The left rear arm of a folding quadcopter is an open channel of PA6-GF30 with 1.3 mm walls. This piece closes it for good after the wires are laid in. Datum: motor axis and seat; x outward, z up.

- The channel's edge lies at z 12.0 at x -138.8, 9.4 at -113.8 and -1.5 at -7.8. There it is 14.4, 15.6 and 15 mm wide, centred on y -0.9, 3 and 3.
- At the root the arm forms the lower part of a round hinge hub, 20.6 mm in diameter. Its axis passes (-142, 6.7, 4.4), 65° from the arm toward -y and rising 8°. The hub starts 0.3 mm and ends 16.5 mm along it, and its far edge is rounded to a radius of 6.5 mm.
- A thread-forming 2 x 6 screw comes up at (-141.4, -2.8), with its head at z -0.1.
- Motor base: 26 mm across, 3.6 high; the bell turns above z 4.
- A landing puts 30 N on the arm's end.
- 4,000 pieces a year.

Closing the channel turns it into a box, which resists the twist of a one-sided landing. That needs a continuous joint, so the strip is welded on ultrasonically and is moulded in the arm's own PA6-GF30.

It is 1.3 mm thick, like the walls it closes. If its underside lay flat on them, the ultrasound would have no place to start the melt, and a continuous weld couldn't be counted on. So a ridge 0.5 mm high, 60° at its tip, runs along the middle of both walls and round the hub's joint. It leaves out 6 mm beside the screw, on the hub's side away from the channel: there the arm's pocket for the boss thins its wall to about 0.5 mm or less, too little for the ridge, and the screw holds the joint.

A tongue runs along most of the underside and drops between the walls with 0.12 mm on each side, so the strip finds its place before welding. The ridge would hold a tongue 0.5 mm deep clear of the channel, so its long edges reach 1 mm down, as ribs 1 mm wide, and enter by 0.5 mm before the ridge melts. Its middle stays 0.5 mm deep, so that the strip grows no thicker.

At the root it completes the round hub. The arm is most heavily loaded there, so the screw helps the weld: a boss reaches down to z 1.8 and gives the thread about 4 mm. At the other end the strip rises to z 3.4, just below the motor base's top, and is cut round the base with a gap of about 0.35 mm. Everything faces up or down, so two plain mould halves are enough. Left solid, the raised end and the hub's cap would be over 4 mm thick, more than twice the rest of the strip with its tongue, so they would sink and might hold voids. Both are therefore hollowed from below to walls of 1.2 to 1.6 mm, with the boss left standing. The boss is nearly 4 mm thick and would be solid above the screw, so its hole runs on up to z 14, which leaves about 1.4 mm under the hub's top.

CAD program (FreeCAD, mm):

```python
"""Rear strip left."""

import math
import FreeCAD as App
import Part
from FreeCAD import Vector

PILOT = 1.6
BOSS = 4.4
ARM_WALL, STRIP_T = 1.3, 1.3
RIDGE_H = 0.5  # the energy director for the ultrasonic weld
REAR_HINGE, REAR_SKEW = (34, 63.5, 36.8), -21.5
REAR_POD, REAR_CANT_OUT, REAR_CANT_FORWARD = (141, 156.5, 25.2), 7, 3.7
KNOB_D, KNOB_L, KNOB_GAP, KNOB_START = 20.6, 16.5, 0.3, 7.5
KNOB_SCREW = (-3.5, 9)
REAR_OFFSET = 3
MOTOR_D = 26


def tan(degrees):
    return math.tan(math.radians(degrees))


def sin(degrees):
    return math.sin(math.radians(degrees))


def cos(degrees):
    return math.cos(math.radians(degrees))


def outline(points, blend=0.0):
    """A closed outline whose corners are blended over a length (one, or one for each corner)."""
    points = [Vector(p) for p in points]
    blends = blend if isinstance(blend, (list, tuple)) else [blend] * len(points)
    corners = [[p + (q - p).normalize() * min(b, 0.42 * (q - p).Length) for q in (points[k - 1], points[(k + 1) % len(points)])]
               for k, (p, b) in enumerate(zip(points, blends))]
    edges = []
    for k, (a, b) in enumerate(corners):
        if blends[k]:
            curve = Part.BezierCurve()
            curve.setPoles([a, points[k], b])
            edges.append(curve.toShape())
        edges.append(Part.LineSegment(b, corners[(k + 1) % len(points)][0]).toShape())
    return Part.Wire(edges)


def inset(points, by):
    """A flat polygon with all its sides moved inward."""
    n = len(points)
    hand = math.copysign(1, sum(points[k - 1][0] * p[1] - p[0] * points[k - 1][1] for k, p in enumerate(points)))
    moved = []
    for k, p in enumerate(points):
        u, v = ((Vector(*b) - Vector(*a)).normalize() for a, b in ((points[k - 1], p), (p, points[(k + 1) % n])))
        step = (u + v) * (hand * by / (1 + u.dot(v)))
        moved.append((p[0] - step.y, p[1] + step.x))
    return moved


def prism(points, z0, z1, draft=0.0):
    """A polygon at z0, drawn to z1 and narrowing by the draft."""
    levels = [(points, z0), (inset(points, abs(z1 - z0) * tan(draft)), z1)]
    return Part.makeLoft([outline([(*p, z) for p in flat]) for flat, z in levels], True, True)


def post(d, z0, z1, at=(0, 0), draft=0.0):
    """A round post or hole of diameter d at z0, narrowing toward z1 by the draft."""
    base, axis, high = Vector(*at, z0), Vector(0, 0, math.copysign(1, z1 - z0)), abs(z1 - z0)
    if draft:
        return Part.makeCone(d / 2, d / 2 - high * tan(draft), high, base, axis)
    return Part.makeCylinder(d / 2, high, base, axis)


def whole(half):
    """A half outline and its mirror image in x."""
    return [*half, *((-p[0], *p[1:]) for p in reversed(half))]


def frame(origin, x_dir, z_dir):
    x, z = Vector(x_dir).normalize(), Vector(z_dir).normalize()
    return App.Placement(Vector(origin), App.Rotation(x, z.cross(x), z, "ZXY"))


def point(place, x=0.0, y=0.0, z=0.0):
    return place.multVec(Vector(x, y, z))


def way(place, x=0.0, y=0.0, z=1.0):
    return point(place, x, y, z) - place.Base


ALONG_Y = frame((0, 0, 0), (1, 0, 0), (0, -1, 0))  # a sketch in (x, z), drawn toward -y
REAR_AXIS = frame(REAR_HINGE, (-sin(REAR_SKEW), cos(REAR_SKEW), 0), (cos(REAR_SKEW), sin(REAR_SKEW), 0))
REAR_UP = Vector(tan(REAR_CANT_OUT), -tan(REAR_CANT_FORWARD), 1).normalize()
REAR_REACH = Vector(REAR_POD) - point(REAR_AXIS, z=KNOB_START)
REAR_MOTOR = frame(REAR_POD, REAR_REACH - REAR_UP * REAR_REACH.dot(REAR_UP), REAR_UP)
KNOB = REAR_MOTOR.inverse() * REAR_AXIS
REAR_L = -point(KNOB, z=KNOB_START).x
REAR_ROWS = [(-REAR_L, 7.2, 13.3, 0.3, -4, -0.9), (25 - REAR_L, 7.8, 10.7, -1.8, -7, REAR_OFFSET), (0, 7.5, -1, -11.8, -15.3, REAR_OFFSET)]


def boss(at, z0, z1, d=BOSS):
    """A screw boss that stands from z0 to z1 and has the diameter d at its free end."""
    return post(d, z1, z0, at, -0.6)


def pilot(at, z, down=-1, depth=5.5):
    return post(PILOT + 0.1, z - down * 0.1, z + down * depth, at, 0.5)


def swept(section, rows):
    return Part.makeLoft([section(*row).translated(Vector(0, aside, 0)) for *row, aside in rows], True, True)


def strip(rows):
    """The strip that closes an arm's channel."""
    def section(x, half, top, *_):
        return outline([(x, y, z) for y, z in whole([(half, top - STRIP_T), (half - 0.1, top - 0.7), (half - 1.4, top)])], [0, 0.4, 0.8, 0.8, 0.4, 0])
    return swept(section, rows)


def row_at(rows, x):
    a, b = next(((a, b) for a, b in zip(rows, rows[1:]) if x <= b[0]), rows[-2:])
    return tuple(p + (q - p) * (x - a[0]) / (b[0] - a[0]) for p, q in zip(a, b))


def tongue(rows, x0, x1):
    """The shallow tongue that locates a strip in its channel; its edges reach deeper, to enter before the ridge melts."""
    def section(x, half, top, *_):
        w = half - ARM_WALL - 0.12
        low = top - STRIP_T - 0.5
        return outline([(x, y, z) for y, z in whole([(w - 1, low), (w - 1, low - RIDGE_H), (w, low - RIDGE_H), (w, top - 0.8)])])
    return swept(section, [row_at(rows, x0), row_at(rows, x1)])


def fairing(rows, motor_x, top, wall=0.0):
    """The strip's raised end, over the motor's leads, or the room inside it."""
    def section(x, rise):
        _, half, level, *_, aside = row_at(rows, x)
        half -= 0.8 * wall
        return outline([(x, y + aside, z - wall) for y, z in whole([(half - 0.3, level - 1), (half - 1.6, level - 0.2 + rise * (top - level))])], [0, 0.3, 0.3, 0])
    return Part.makeLoft([section(motor_x - s, rise) for s, rise in ((22, 0), (18, 0.3), (14, 1), (9, 1))], True, True)


def rear_knob(wall=0.0):
    """The round hub, or the room that lies a wall inside it."""
    knob = post(KNOB_D - 2 * wall, KNOB_GAP + wall, KNOB_L - wall)
    rim = [e for e in knob.Edges if e.BoundBox.ZMin > KNOB_L - wall - 0.01]
    return knob.makeFillet(6.5 - wall, rim).transformed(KNOB.toMatrix())


def over_rear_seam():
    (x0, _, z0, *_), (x1, _, z1, *_) = row_at(REAR_ROWS, -REAR_L - 30), REAR_ROWS[1]
    return prism([(x0, z0 - STRIP_T), (x1, z1 - STRIP_T), (x1, 60), (x0, 60)], -60, 60).transformed(ALONG_Y.toMatrix())


KNOB_PLAN = frame(KNOB.Base, Vector(way(KNOB).x, way(KNOB).y, 0), (0, 0, 1))  # x along the hinge, z along the motor
KNOB_POST = tuple(point(KNOB, KNOB_SCREW[0], 0, KNOB_SCREW[1]))[:2]


def hub_room():
    """The hollow in the hub's cap; its near wall is drafted upright, so that the mould leaves it."""
    room = prism([(0.6, -12), (20, -12), (20, 12), (0.6, 12)], 5, 15, 1)
    return rear_knob(ARM_WALL).common(room.transformed(KNOB_PLAN.toMatrix()))


def end_room():
    """The hollow in the raised end, with a wall left toward the motor."""
    return fairing(REAR_ROWS, 0, 3.6, ARM_WALL).cut(post(MOTOR_D + 0.7 + 2 * ARM_WALL, -5, 10, draft=-1))


def on_seam(x, y):
    return Vector(x, y, row_at(REAR_ROWS, x)[2] - STRIP_T)


def ridge(path):
    """Straight runs of the energy director, 60 degrees at the tip and rooted 0.1 mm deep in the strip."""
    runs = []
    root, tip = Vector(0, 0, 0.1), Vector(0, 0, -RIDGE_H)
    for p, q in zip(path, path[1:]):
        side = (q - p).cross(Vector(0, 0, 1)).normalize() * ((RIDGE_H + 0.1) * tan(30))
        runs.append(Part.Face(outline([p + side + root, p - side + root, p + tip])).extrude(q - p))
    return runs


def ridges():
    """Round the hub and along the middle of both walls; beside the boss, the arm's wall is too thin for a ridge."""
    def hub(*points):
        return [on_seam(*tuple(point(KNOB_PLAN, *p))[:2]) for p in points]

    def edge(side, start):
        rows = [row_at(REAR_ROWS, x) for x in (start - REAR_L, 25 - REAR_L, -8)]
        return [on_seam(x, aside + side * (half - ARM_WALL / 2)) for x, half, *_, aside in rows]

    return [*ridge(hub((6.7, -6.4), (0, -5.1), (0, 6.5)) + edge(1, 4.7)),
            *ridge(hub((12.5, -6.1), (13.7, -5), (14.4, -3.5)) + edge(-1, 1.9))]


floor = KNOB.Base.z - 2.6
part = rear_knob().common(over_rear_seam())
part = part.fuse(strip([*REAR_ROWS[:2], row_at(REAR_ROWS, -7.8)]))
part = part.fuse(fairing(REAR_ROWS, 0, 3.6))
part = part.cut(hub_room()).cut(end_room())
part = part.multiFuse([tongue(REAR_ROWS, 26 - REAR_L, -23),
                       rear_knob(ARM_WALL / 2).common(boss(KNOB_POST, REAR_ROWS[0][2] + 3, floor, 3.6))])  # the boss ends in the cap's roof
part = part.multiFuse(ridges())
part = part.cut(post(MOTOR_D + 0.7, -5, 10))
part = part.cut(pilot(KNOB_POST, floor, 1, 14 - floor))  # the hole runs on past the screw, to core the boss

result = part.removeSplitter()
Part.show(result)
```
